In a palletizing robot's wrist a servo motor stands above an oil-filled gearbox. Design the disc that joins motor and housing and keeps the oil below; 500 a year.

Zero is the motor's mounting face; up is positive.

- Housing: its bore is Ø160.02, open from below, and ends at zero under a web. Two M10 × 1 oil holes open into the bore's side, centred 22 below zero. The web has a 116 × 114 opening for the motor and four M6 threads on Ø138, at 0, 90, 180 and 270°.
- Motor: a Ø80 pilot 5 long, an O-ring of 88 bore in its face, and four M8 screws from above on Ø122, at 45° to the others. They reach 13 below zero.
- Gearbox: its parts rise to −28. The motor's shaft and gear, up to Ø33, pass through the middle.

The motor weighs 7 kg and gives 16 N m at peak. Stock O-rings have a 2 mm cord.

The disc has to hold the motor true to the gearbox, so its outside and its bore matter most: Ø160 in the housing and Ø80.02 round the motor's pilot. Both are turned, from a sawn disc of 6061, which is ample for 16 N m and light at the end of an arm.

It is 14 thick. The M8 screws then have 13 of thread, and 14 remains to the gearbox's parts.

Oil could escape round the edge, past the motor and along the screws. A groove at mid-thickness, Ø156.9 and 2.5 wide, leaves a 2 mm O-ring 1.56 of height, a squeeze of 22%. On its way up this ring passes the housing's two oil holes, whose edges can cut it: they must be deburred and rounded to about 1 mm inside the bore, and the ring greased, before the disc goes in. The top face stays flat and smooth for the motor's own O-ring. Four 6.6 holes take M6 screws from below, and bonded washers seal their heads. Thread lock seals the M8 threads, which run through.

The holes are drilled and tapped in a jig.

CAD program (build123d, mm):

```python
"""Wrist motor flange."""

import math
from collections import namedtuple
from build123d import *

LEAD_IN = 0.8
PILOT_FIT = 0.02
PITCH = {4: 0.7, 5: 0.8, 6: 1, 8: 1.25, 10: 1.5, 12: 1.75, 16: 2, 20: 2.5, 24: 3}
CLEARANCE = {4: 4.5, 5: 5.5, 6: 6.6, 8: 9, 10: 11, 12: 13.5, 16: 17.5, 20: 22, 24: 26}
Motor = namedtuple("Motor", "side waist foot length cover pilot circle bolt shaft reach key end bore rotor stack brake bearing seal resolver lid")
WRIST_MOTOR = Motor(side=108, waist=104, foot=12, length=156, cover=47, pilot=80, circle=122, bolt=8, shaft=19, reach=22, key=6, end=6,
                    bore=88, rotor=52, stack=(30, 102), brake=(116, 138), bearing=(25, 47, 12), seal=(25, 40, 7), resolver=37, lid=86)
Reducer = namedtuple("Reducer", "output hub race body flange bore length case rim ring circle bolt out_circle out_bolt crank sun gears")
WRIST_REDUCER = Reducer(output=125, hub=118, race=146, body=160, flange=190, bore=0, length=62, case=(7, 70), rim=(41, 63), ring=8,
                        circle=175, bolt=8, out_circle=58, out_bolt=10, crank=38, sun=22, gears=(64, 72))
WRIST_DISC = 14


def polar(radius, angle):
    return radius * math.cos(math.radians(angle)), radius * math.sin(math.radians(angle))


def ring(d, count, start=0.0):
    return [polar(d / 2, start + 360 * k / count) for k in range(count)]


def spots(place, points, z=0.0):
    return [place * Pos(x, y, z) for x, y in points]


CENTRE = [(0, 0)]


def over(z, x=0.0, y=0.0):
    return Pos(x, y, z)


def motor_bolts(motor):
    return ring(motor.circle, 4, 45)


def outline(*nodes):
    """A face, anticlockwise round circles (x, y, r) and corners (x, y, 0, fillet)."""
    runs = []
    for a, b in zip(nodes, nodes[1:] + nodes[:1]):
        way = Vector(b[:2]) - Vector(a[:2])
        out = way.normalized().rotate(Axis.Z, -math.degrees(math.acos((a[2] - b[2]) / way.length)))
        runs.append([Vector(a[:2]) + out * a[2], Vector(b[:2]) + out * b[2], out.rotate(Axis.Z, 90)])
    for k, node in enumerate(nodes):
        if len(node) == 4:
            back = node[3] * math.tan(math.radians(runs[k - 1][2].get_angle(runs[k][2])) / 2)
            runs[k - 1][1] -= runs[k - 1][2] * back
            runs[k][0] += runs[k][2] * back
    edges = []
    for k, (start, end, _) in enumerate(runs):
        if (start - runs[k - 1][1]).length > 1e-6:
            edges.append(Edge.make_tangent_arc(runs[k - 1][1], runs[k - 1][2], start))
        edges.append(Edge.make_line(start, end))
    return Face(Wire(edges))


def rounded(*corners):
    """A face through corners (x, y, fillet)."""
    return outline(*[(x, y, 0, r) for x, y, r in corners])


def panel(x0, y0, x1, y1, r):
    return rounded((x0, y0, r), (x1, y0, r), (x1, y1, r), (x0, y1, r))


def spun(face, place=Pos()):
    """A section (radius, height) turned about Z, and placed."""
    with BuildPart() as body:
        revolve(Plane.XZ * face, Axis.Z)
    return place * body.part


Cut = namedtuple("Cut", "kind place points d depth rough pitch through", defaults=(0, 0, False))


def drilled(place, d, depth, points=CENTRE, through=True):
    return Cut("drill", place, points, d, depth, through=through)


def tapped(place, d, depth, points=CENTRE, through=False, pitch=0):
    return Cut("tap", place, points, d, depth, pitch=pitch or PITCH[d], through=through)


def pilot_hole(cut):
    """Diameter and full depth of the drill for a hole, or of the one that goes before a tap or reamer."""
    if cut.kind == "drill":
        return cut.d, cut.depth + 0.5
    if cut.kind == "tap":
        return round(cut.d - cut.pitch + 0.01, 1), cut.depth + 3 * cut.pitch
    return round(cut.d) - (0.2 if cut.d <= 13 else 0.5), cut.depth + 0.6


def swept(cut):
    """The room that one cut clears."""
    if isinstance(cut.d, tuple):
        w, h = cut.d
        face = panel(-w / 2, -h / 2, w / 2, h / 2, 12 if cut.kind == "recess" else 0)
        return Solid.extrude(face, (0, 0, cut.depth + 1))
    r, deep = cut.d / 2, -cut.depth
    if cut.kind in ("face", "spot"):
        points = [(0, 0), (r, 0), (r, cut.depth + 1), (0, cut.depth + 1)]
    elif cut.kind == "spigot":
        points = [(r, deep), (cut.rough / 2, deep), (cut.rough / 2, 0), (r - LEAD_IN, 0), (r, -LEAD_IN)]
    elif cut.kind == "seat":
        points = [(0, deep), (r, deep), (r, -LEAD_IN), (r + LEAD_IN, 0), (0, 0)]
    else:
        mouth = [(r, -0.5), (r + 0.5, 0), (0, 0)] if cut.kind == "ream" else [(r, 0.5), (0, 0.5)]
        points = [(0, deep), (r, deep), *mouth]
        if not cut.through:
            core, full = pilot_hole(cut)
            points[:1] = [(0, -full - 0.3 * core), (core / 2, -full), *[(core / 2, deep)] * (core < cut.d)]
    return spun(rounded(*[(x, z, 0) for x, z in points]))


def machine(cuts):
    for cut in cuts:
        with Locations(*spots(cut.place, cut.points)):
            add(swept(cut), mode=Mode.SUBTRACT)


Turned = namedtuple("Turned", "start outside inside chamfer", defaults=((), 0.5))


def contour(piece, inside=False):
    """Points (radius, z) along steps (d, to z) and cones (d, d, to z); each edge that stands out is chamfered."""
    z, points, sign = piece.start, [], -1 if inside else 1
    for step in (piece.inside if inside else piece.outside) or [(0, piece.outside[-1][-1])]:
        points += [p for p in ((step[0] / 2, z), (step[-2] / 2, step[-1])) if p not in points[-1:]]
        z = step[-1]
    ends = [(points[0][0] - 9 * sign, points[0][1]), *points, (points[-1][0] - 9 * sign, points[-1][1])]
    out = []
    for a, (r, z), b in zip(ends, points, ends[2:]):
        if r and a[1] == z and b[0] == r and (c := min(piece.chamfer, sign * (r - a[0]) / 2)) > 0.1:
            out += [(r - sign * c, z), (r, z + c)]
        elif r and b[1] == z and a[0] == r and (c := min(piece.chamfer, sign * (r - b[0]) / 2)) > 0.1:
            out += [(r, z - c), (r - sign * c, z)]
        else:
            out.append((r, z))
    return out


def half_section(piece):
    with BuildSketch(Plane.XZ) as sketch:
        Polygon(*contour(piece), *contour(piece, True)[::-1], align=None)
    return sketch.sketch


def turned(piece, cuts=()):
    with BuildPart() as body:
        revolve(half_section(piece), Axis.Z)
        machine(cuts)
    return body.part


def sleeve(bore, d, z0, z1):
    return turned(Turned(z0, [(d, z1)], [(bore, z1)], 0))


DISC_BOLTS = ring(138, 4)
WRIST_FLANGE = Turned(-WRIST_DISC, [(WRIST_REDUCER.body, 0)], [(WRIST_MOTOR.pilot + PILOT_FIT, 0)])
WRIST_GROOVE = (156.9, -WRIST_DISC / 2 - 1.25, -WRIST_DISC / 2 + 1.25)
WRIST_FLANGE_CUTS = [drilled(over(0), CLEARANCE[6], WRIST_DISC, DISC_BOLTS), tapped(over(0), WRIST_MOTOR.bolt, WRIST_DISC, motor_bolts(WRIST_MOTOR), through=True)]
piece = WRIST_FLANGE
groove = WRIST_GROOVE
cuts = WRIST_FLANGE_CUTS

with BuildPart() as body:
    revolve(half_section(piece), Axis.Z)
    add(sleeve(groove[0], groove[0] + 10, *groove[1:]), mode=Mode.SUBTRACT)
    machine(cuts)

result = body.part
```
